A guided air cylinder that pushes a box's side wall with 402 N needs a mount on a gantry leg, a 40 mm steel tube. Let x run from the leg's inside face towards the box and v be the distance up or down from the push axis. The cylinder's body is 112 tall and runs from x = −8, in front of the leg, to x = 104, and its M6 screws come through at x = 35 and 83, v = ±21. On its mounting side it has air fittings 15 across corners at x = 15 and 88, v = 35, and a switch lead leaves at x = 68, v = −9; all three must pass through. The push axis lies 24 in front of the mounting face, which is 21 in front of the leg's middle. Welding goes on nearby, and twelve a year are wanted.

One edge is welded to the leg, so the mount is a flat S235 plate, 100 x 100 x 15, laser-cut and then drilled and tapped. The cylinder's body reaches 8 mm past that edge, only 1 mm in front of the leg, so any weld on the front is ground flush with the mounting face.

The push is off-centre: 24 mm to the mounting face and 7.5 more to the plate's middle. That bends the plate with 402 × 31.5 = 12.7 N m. The weakest section runs through the fitting hole beside the leg, where 83 mm of width is left: 12,660 / (83 × 15² / 6) = 4 MPa. Strength is no issue; the 15 mm gives stiffness and a long M6 thread right through.

Both fittings pass through 17 mm holes, 1 mm clear of their corners all round, and the switch lead through an 8 mm one. The tubes can then run behind the plate, away from the weld.

The model, in FreeCAD:

```python
"""Pusher plate. Its edge y = 0 is welded to the leg.

y is the brief's x, and x is its -v; the cylinder is screwed to the face z = 15.
"""

import FreeCAD as App
import Part
from FreeCAD import Vector

SIDES = (-1, 1)  # left, right
BOX_W = 1200
RAIL_X = 800
LEG = 40
LEG_INSIDE = RAIL_X - LEG / 2


class PUSHER:
    stroke = 50
    out = 44
    width = 112
    collar = 24
    piston = 22
    gap = 10
    plate = (110, 44, 12)
    holes = (42, 48)
    first_hole = 21
    port_x = 35
    rear_ports = (16, 89)


GUIDED_GROOVES = (-0.08, 0.13)
SWITCH_L = 14
PAD_T = 10
MOUNT_W = 100
MOUNT_T = 15
FITTING_HOLE = 17
LEAD_HOLE = 8
PUSHER_X = BOX_W / 2 + PAD_T + PUSHER.plate[2] + PUSHER.gap + PUSHER.out


def grid(across, along, z=0, x=0, y=0):
    return [(x + i * across / 2, y + j * along / 2, z) for i in SIDES for j in SIDES]


def drilled(d, depth, points):
    return [Part.makeCylinder(d / 2, depth, Vector(x, y, z - depth)) for x, y, z in points]


def piston_top(c):
    return -(c.collar + c.stroke - c.out)


def switch_heads(c):
    """Level with the piston where it works, and where it is drawn back. This cylinder pushes; SWING, another one on the same fixture, pulls."""
    return sorted([piston_top(c) - c.piston / 2, -c.collar - c.piston / 2 - c.stroke])


def lead_exit(c):
    return switch_heads(c)[1] + SWITCH_L / 2 - 2


MOUNT_SHIFT = LEG_INSIDE - PUSHER_X
MOUNT_TAPS = grid(*PUSHER.holes, MOUNT_T, y=MOUNT_SHIFT - PUSHER.first_hole - PUSHER.holes[1] / 2)
MOUNT_WINDOWS = [(-PUSHER.port_x, MOUNT_SHIFT - z, MOUNT_T) for z in PUSHER.rear_ports]
MOUNT_LEAD = (round(-GUIDED_GROOVES[0] * PUSHER.width), MOUNT_SHIFT + lead_exit(PUSHER), MOUNT_T)

plate = Part.makeBox(MOUNT_W, MOUNT_W, MOUNT_T, Vector(-MOUNT_W / 2, 0, 0))
plate = plate.cut(
    drilled(6, MOUNT_T, MOUNT_TAPS)
    + drilled(FITTING_HOLE, MOUNT_T, MOUNT_WINDOWS)
    + drilled(LEAD_HOLE, MOUNT_T, [MOUNT_LEAD])
)

result = plate
Part.show(result)
```
